When a withdrawable breaker rolls into its panel, two sprung jaws under its rear must grip an earth bar. This is the right one; a mirrored jaw stands opposite. Millimetres: x from the centre line, distances forward from the rear cross plate's front face, z from the floor.
- Bar: 10 thick, 28 high, upright on the floor along the centre line. Its end enters from the rear, under the cross plate, whose lower edge is at z 30.
- Mounting: two M8 screws into the cross plate at x 34 and 56, z 43.
- An M6 bolt joins the jaws 74 forward, at z 38. A spacer on it, 9.5 in diameter, keeps them 8.5 apart at rest. A spring of 14 diameter presses from outside with 260 N, and 330 N on the bar.
- Fault current: 16 kA for 1 s, shared by both jaws.
- Indoors; 1,500 a year.

The fault current decides the material: ETP copper, 3.04 mm thick and 44 mm high, laser-cut, bent and tinned. At a screw hole in the foot 106 mm² remain. With 8 kA a jaw that is 75 A/mm², which warms the copper by about 30 K in 1 s.

The foot lies flat on the cross plate under two M8 screws. From there the jaw runs forward, its inner face 14 mm from the centre line, so the bar's end finds an opening of 28 mm. Over the next 36 mm the face slopes in to 4.25 mm and guides the bar between the jaws.

The contact land is 28 mm long, with the spring bolt midway along it. The bolt's spacer passes 5 mm above the bar. As both jaws carry current the same way, a fault draws them together and adds to the grip.

The front end turns outward, so that no cut edge scrapes the bar when the breaker is pulled out.

The part in FreeCAD (millimetres):

```python
"""Right earth jaw. A steel spring presses the two jaws on the panel's earth bar, and a fault current draws them together; y = 0 is the rear cross plate's face."""

import FreeCAD as App
import Part
from FreeCAD import Vector
from math import atan2, cos, degrees, radians, sin, tan


def polar(radius, angle, centre=(0, 0)):
    return centre[0] + radius * cos(radians(angle)), centre[1] + radius * sin(radians(angle))


def heading(start, end):
    return degrees(atan2(end[1] - start[1], end[0] - start[0]))


def grid(us, vs):
    return [(u, v) for u in us for v in vs]


T_CASE = 3.04
CLEAR = {3: 3.4, 4: 4.5, 5: 5.5, 6: 6.6, 8: 9, 10: 11, 12: 13}
CHASSIS_Y = (78, 530)
JAW_FOOT = CHASSIS_Y[1] - T_CASE
JAW_Z = (10, 54)
JAW_GAP = 8.5
JAW_LAND = (-88, -60)
JAW_BOLT = (JAW_FOOT + sum(JAW_LAND) / 2, 38)
EARTH_SCREWS = grid((-56, -34, 34, 56), [43])
THROUGH = 1000


def outline(*corners):
    """A face within corners (u, v) or (u, v, radius)."""
    turns = []
    for before, corner, after in zip(corners[-1:] + corners[:-1], corners, corners[1:] + corners[:1]):
        point = Vector(*corner[:2])
        if len(corner) == 2 or not corner[2]:
            turns.append([point])
            continue
        back = (Vector(*before[:2]) - point).normalize()
        on = (Vector(*after[:2]) - point).normalize()
        half = back.getAngle(on) / 2
        run, rise = corner[2] / tan(half), corner[2] / sin(half) - corner[2]
        turns.append([point + back * run, point + (back + on).normalize() * rise, point + on * run])
    edges = []
    for turn, following in zip(turns, turns[1:] + turns[:1]):
        if len(turn) == 3:
            edges.append(Part.Arc(*turn).toShape())
        if (following[0] - turn[-1]).Length > 1e-6:
            edges.append(Part.LineSegment(turn[-1], following[0]).toShape())
    return Part.Face(Part.Wire(edges))


def skins(path, thickness, radius):
    """The corners of both faces of a folded sheet that lies to the left of path; a corner (u, v, radius) has an inside radius of its own."""
    ways = [heading(a, b) for a, b in zip(path, path[1:])]
    near, far = [], []
    for corner, before, after in zip(path, ways[:1] + ways, ways + ways[-1:]):
        point, inside = corner[:2], corner[2] if len(corner) > 2 else radius
        turn = (after - before + 180) % 360 - 180
        radii = (0, 0) if not turn else (inside + thickness, inside) if turn > 0 else (inside, inside + thickness)
        near.append((*point, radii[0]))
        far.append((*polar(thickness / cos(radians(turn / 2)), before + turn / 2 + 90, point), radii[1]))
    return near, far


def folded(path, thickness, radius=None):
    """The section of a folded sheet; the inside radius is one thickness unless given."""
    near, far = skins(path, thickness, radius or thickness)
    return outline(*near, *far[::-1])


(front, rear), land, root = JAW_LAND, JAW_GAP / 2, 14
section = folded([(EARTH_SCREWS[-1][0] + 12, 0), (root, 0), (root, -24), (land, rear), (land, front), (land + 5, front - 16)], T_CASE)
section.translate(Vector(0, 0, JAW_Z[0]))
jaw = section.extrude(Vector(0, 0, JAW_Z[1] - JAW_Z[0]))

for x, z in EARTH_SCREWS:
    jaw = jaw.cut(Part.makeCylinder(CLEAR[8] / 2, 2 * THROUGH, Vector(x, -THROUGH, z), Vector(0, 1, 0)))
jaw = jaw.cut(Part.makeCylinder(CLEAR[6] / 2, 2 * THROUGH, Vector(-THROUGH, JAW_BOLT[0] - JAW_FOOT, JAW_BOLT[1]), Vector(1, 0, 0)))

result = jaw
Part.show(result)
```
